A sprung caster's fork needs two side pieces that carry the pivot of its swing arms. Heights are from the floor, lengths from the swivel axis, positive toward the trailing wheel. The crown is 8 mm thick with its top at 194 mm; it spans from −65 to +25 mm and has a 24 mm tab at −20 mm on each side. The M8 pivot bolt lies at −105 mm and 94 mm height, and clamps the side pieces against a 70.2 mm sleeve. The arms' outer faces are 68 mm apart, and their axle bolt, at +55 mm, rises from 75 to 113 mm height and projects past the side pieces. Everything must turn within a 158 mm radius, 3 mm under the frame. When the spring bottoms, each side piece takes about 1.5 kN downward at the pivot. Ten a year, for dry indoor floors.

This piece links a wide crown to a pivot well ahead of it, and its main loads lie in its own plane. A flat plate suits that: 4 mm S235, laser-cut, welded to the crown and then painted.

At the top it is as wide as the crown, 90 mm, for a long weld. A notch 24.3 mm wide and 8 mm deep fits over the crown's tab and sets the position. Below 166 mm the edges run straight to a 16 mm radius round the pivot. This leaves the space by the axle bolt open through its whole rise.

The bolt has an 8.4 mm hole. At 1.5 kN it presses the plate with 1,500 / (8 × 4) = 47 MPa. The eye's outer corner turns at 127 mm radius, inside the 158 mm allowed, and 1.1 mm remains between plate and arm.

The part in CadQuery (millimetres):

```python
"""Sprung leg."""

from math import acos, atan2, cos, degrees, hypot, radians, sin
import cadquery as cq

SIDES = (-1, 1)  # left, right
CLEAR = {3: 3.4, 4: 4.5, 5: 5.5, 6: 6.6, 8: 8.4}
TAB_PLAY = 0.3
FORK_T = 4
FORK_TOP = 194
FORK_EYE = 16
FORK_STRAIGHT = 166
CROWN_T = 8
CROWN_TAB = 24
SWING_PIVOT = (-105, 94)
SWING_SPAN = (-65, 25)


def polar(r, angle):
    return r * cos(radians(angle)), r * sin(radians(angle))


def tangent(start, centre, r, way):
    """The ends of a line from start that touches the circle."""
    x, y = start[0] - centre[0], start[1] - centre[1]
    dx, dy = polar(r, degrees(atan2(y, x) + way * acos(r / hypot(x, y))))
    return start, (centre[0] + dx, centre[1] + dy)


span = SWING_SPAN
eye = SWING_PIVOT

left, right = [tangent((x, FORK_STRAIGHT), eye, FORK_EYE, -s) for s, x in zip(SIDES, span)]

notch = (
    cq.Workplane("XY")
    .center(sum(span) / 2, FORK_TOP)
    .rect(CROWN_TAB + TAB_PLAY, 2 * CROWN_T)
    .extrude(FORK_T)
)

leg = (
    cq.Workplane("XY")
    .moveTo(*left[0])
    .lineTo(*left[1])
    .threePointArc((eye[0], eye[1] - FORK_EYE), right[1])
    .lineTo(*right[0])
    .lineTo(span[1], FORK_TOP)
    .lineTo(span[0], FORK_TOP)
    .close()
    .moveTo(*eye)
    .circle(CLEAR[8] / 2)
    .extrude(FORK_T)
    .cut(notch)
)

result = leg
```
